Grip on a smooth indoor floor is this part's job, on the driven wheels of a 230 g robot car. It sits on a metal hub with a 32 mm bed between two flanges of 35.8 mm diameter, 7.8 mm apart, and should roll at 39 to 40 mm diameter. The wheel reaches 4,000 rpm, carries up to 14 N and pulls with up to 1.7 N at the floor. A set screw hides under it, so it must come off and go back on by hand without adhesive. 800 are needed each year.

Soft rubber grips best here and has to stretch over a 35.8 mm flange by hand, so I take Shore A 20 silicone, pressed as a sleeve in a simple two-part mould.

Speed is what tries to lift it. The section weighs about 0.034 g a mm of length; at 419 rad/s and 17.8 mm radius that pulls outward with 0.1 N a mm. The bore is 31.4 mm on a 32 mm bed, but 2 % stretch in so soft a rubber gives only a fraction of that. So the foot is moulded 8.6 mm wide for the 7.8 mm gap, and the flanges grip its sides, with an estimated 0.2 N a mm.

The foot narrows from 35 mm diameter to the tread's 7.8 mm width at the flange's rim, so no rubber bulges over the edge. The tread is moulded at 39 mm with 0.5 mm edge radii. Squeezed into the seat, the same volume of rubber swells to about 39.8 mm.

The model, in build123d:

```python
"""Tyre. z = 0 is the tread's inner side."""

from build123d import *

TYRE_D, TYRE_W, TYRE_EDGE = 39, 7.8, 0.5  # a Shore A 20 sleeve, stretched over the flange once the set screw is locked
HUB_D = 35.8
SEAT_D = 32  # the tyre's bed between two flanges
TYRE_STRETCH, TYRE_SQUEEZE, TYRE_FOOT_D = 0.6, 0.8, 35

tread, rim, foot, bore, swell = TYRE_D / 2, HUB_D / 2, TYRE_FOOT_D / 2, (SEAT_D - TYRE_STRETCH) / 2, TYRE_SQUEEZE / 2
with BuildPart() as tyre:
    with BuildSketch(Plane.XZ) as section:
        Polygon((bore, -swell), (foot, -swell), (rim, 0), (tread, 0), (tread, TYRE_W), (rim, TYRE_W), (foot, TYRE_W + swell), (bore, TYRE_W + swell), align=None)
        fillet(section.vertices().group_by(Axis.X)[-1], TYRE_EDGE)
    revolve(axis=Axis.Z)

result = tyre.part
```
